Design the floor and side walls of the front chassis bay of a small orchard vehicle, 150 a year. Datum: the front axle's line, 190 above ground, on the vehicle's centre plane.

A battery wall closes the bay 237 behind, a front plate 142 ahead. Each side wall carries a bearing outside, on a 2 mm backing plate that sits 167 from centre: 30 mm axle, two M10 screws 90.5 apart, level. Each pushes up with 12.3 kN at worst. Inner bearings have their screws upright, and a driver must reach them through the wall. A chain reaches 97 below the axle; keep 80 mm of ground clearance. The deck rests on the walls 163 above and 168 behind, 1 kN a side. An 8 mm brake rod leaves each wall 206 behind and 111 above, sloping down 30° and swinging 12 fore and aft. Guards take M6 screws 148 above, 88 behind and 122 ahead. Rain gets in.

Floor and both walls are one U of 2 mm S355, laser cut and folded twice with 2 mm inside radius. That leaves no seam along the bottom, and the ends stay open for the welded walls.

The outside width is 334, so the backing plates sit at 167. The floor's top lies 102 below the axle: 5 mm under the chain, with 86 mm left to the ground. The wall tops are at 163, where the deck rests.

Each wall has a 34 mm axle hole and four 11 mm holes in a cross. Two take the bearing's screws, and two let the driver through to the inner bearing. With the backing plate, 4 mm of steel carries the screws: 12.3 kN / (2 × 10 × 4) = 154 MPa.

A 36 × 18 slot gives the brake rod 14 mm of swing either way. Holes of 8.75 take pressed-in M6 nuts for the guard. Four 12 mm holes drain the floor.

The model, in build123d:

```python
"""Front tub. The origin lies on the ground below the rear axle, on the vehicle's centre plane; y runs forward and z up, so the front axle's line is at y = 658, z = 190."""

import math
from build123d import *

def sin(angle):
    return math.sin(math.radians(angle))


def cos(angle):
    return math.cos(math.radians(angle))


def tan(angle):
    return math.tan(math.radians(angle))


CLEAR = {3: 3.4, 4: 4.5, 5: 5.5, 6: 6.6, 8: 9, 10: 11, 12: 13}  # clearance holes
CLINCH = {3: (4.2, 6.3, 1.5), 4: (5.4, 7.9, 2), 6: (8.75, 11, 4)}  # hole, body and height of self-clinching nuts
TYRE_R = 190
AXLE_Z = TYRE_R
WHEELBASE = 658  # a link chain of 128 links has 4.8 to spare
AXLE_D = 30
BEARING_HOLES = 90.5
SHEET = 2
BEND_R = 2
SETBACK = SHEET + BEND_R
TUB_X = 167
TUB_FRONT = 800
KEEL_Z = 88  # the floor under the batteries and the large sprockets
FRONT_SIDE_Z = 353
BATTERY_Y = WHEELBASE / 2
TRAY_W = 184
TRAY_FRONT = BATTERY_Y + TRAY_W / 2
DRIVE_GUARD_HOLES = [(y, FRONT_SIDE_Z - 15) for y in (570, 780)]
GEARBOX_X = 78
GEARBOX_FOOT = 60
WORM_OFFSET = 50
MOTOR_FACE = 80
OUTPUT_Y, OUTPUT_Z = TUB_FRONT - GEARBOX_FOOT, 302  # a chain of 54 links
MOTOR_L = 180
RELEASE_AT = 28
RELEASE_DIP = 30
RELEASE_SLOT = (36, 18)


def outline(*corners):
    """A face through corners (x, y), or (x, y, radius) where one is rounded."""
    points, runs = [Vector(c[0], c[1]) for c in corners], []
    for k, corner in enumerate(corners):
        here = points[k]
        if len(corner) < 3:
            runs.append((here,))
            continue
        a, b = (points[k - 1] - here).normalized(), (points[(k + 1) % len(points)] - here).normalized()
        half = math.acos(a.dot(b)) / 2
        runs.append((here + a * (corner[2] / math.tan(half)), here + (a + b).normalized() * corner[2] * (1 / math.sin(half) - 1), here + b * (corner[2] / math.tan(half))))
    edges = []
    for run, following in zip(runs, runs[1:] + runs[:1]):
        if len(run) == 3:
            edges.append(Edge.make_three_point_arc(*run))
        if (following[0] - run[-1]).length > 1e-6:
            edges.append(Edge.make_line(run[-1], following[0]))
    face = Face(Wire(edges))
    return face if face.normal_at().Z > 0 else -face


def fold(sheet, a, b, angle, thick=SHEET, radius=BEND_R):
    """An edge bend along a to b of a sheet whose underside lies in that plane, with the metal on the right; a positive angle folds up.
    Gives the bend, and the plane of the leg's underside (x along a to b, y out along the leg)."""
    start, end, up = sheet.from_local_coords(a), sheet.from_local_coords(b), sheet.z_dir
    along = (end - start).normalized()
    centre = start + up * (thick + radius if angle > 0 else -radius)
    edge = Face(Wire.make_polygon([start, end, end + up * thick, start + up * thick]))
    turn = Axis((0, 0, 0), along)
    return Solid.revolve(edge, abs(angle), Axis(centre, along if angle > 0 else -along)), Plane(centre + (start - centre).rotate(turn, angle), along, up.rotate(turn, angle))


def rectangle(x0, y0, x1, y1, radius=None):
    return [(x, y, radius) if radius else (x, y) for x, y in ((x0, y0), (x1, y0), (x1, y1), (x0, y1))]


def polar(radius, angle):
    return radius * cos(angle), radius * sin(angle)


BEARING_CROSS = [polar(BEARING_HOLES / 2, 90 * k) for k in range(4)]  # an outer bearing lies level and an inner one upright, so that a driver reaches its screws through the wall


def axle_holes(y, d, screws):
    """The holes (y, z, d) for an axle and for bearing screws."""
    return [(y, AXLE_Z, d), *((y + a, AXLE_Z + b, CLEAR[10]) for a, b in screws)]


KEEL = Plane.XY.offset(KEEL_Z - SHEET)
FLOOR_X = TUB_X - SETBACK

foot = KEEL_Z + BEND_R
with BuildPart() as tub:
    with BuildSketch(KEEL):
        add(outline(*rectangle(0, TRAY_FRONT, FLOOR_X, TUB_FRONT)))
        with Locations((100, 460), (100, 760)):  # drains
            Circle(6, mode=Mode.SUBTRACT)
    extrude(amount=SHEET)
    add(fold(KEEL, (FLOOR_X, TUB_FRONT), (FLOOR_X, TRAY_FRONT), 90)[0])
    with BuildSketch(Plane.YZ.offset(TUB_X - SHEET)):
        add(outline((TRAY_FRONT, foot), (TUB_FRONT, foot), (TUB_FRONT, FRONT_SIDE_Z), (TRAY_FRONT, FRONT_SIDE_Z, 5)))
        for y, z, d in [*axle_holes(WHEELBASE, AXLE_D + 4, BEARING_CROSS), *((y, z, CLINCH[6][0]) for y, z in DRIVE_GUARD_HOLES)]:
            with Locations((y, z)):
                Circle(d / 2, mode=Mode.SUBTRACT)
        with Locations((OUTPUT_Y - MOTOR_FACE - MOTOR_L - RELEASE_AT, OUTPUT_Z + WORM_OFFSET - (TUB_X - SHEET / 2 - GEARBOX_X) * tan(RELEASE_DIP))):  # for the brake's handle
            SlotOverall(*RELEASE_SLOT, mode=Mode.SUBTRACT)
    extrude(amount=SHEET)
    mirror(about=Plane.YZ)

result = tub.part
```
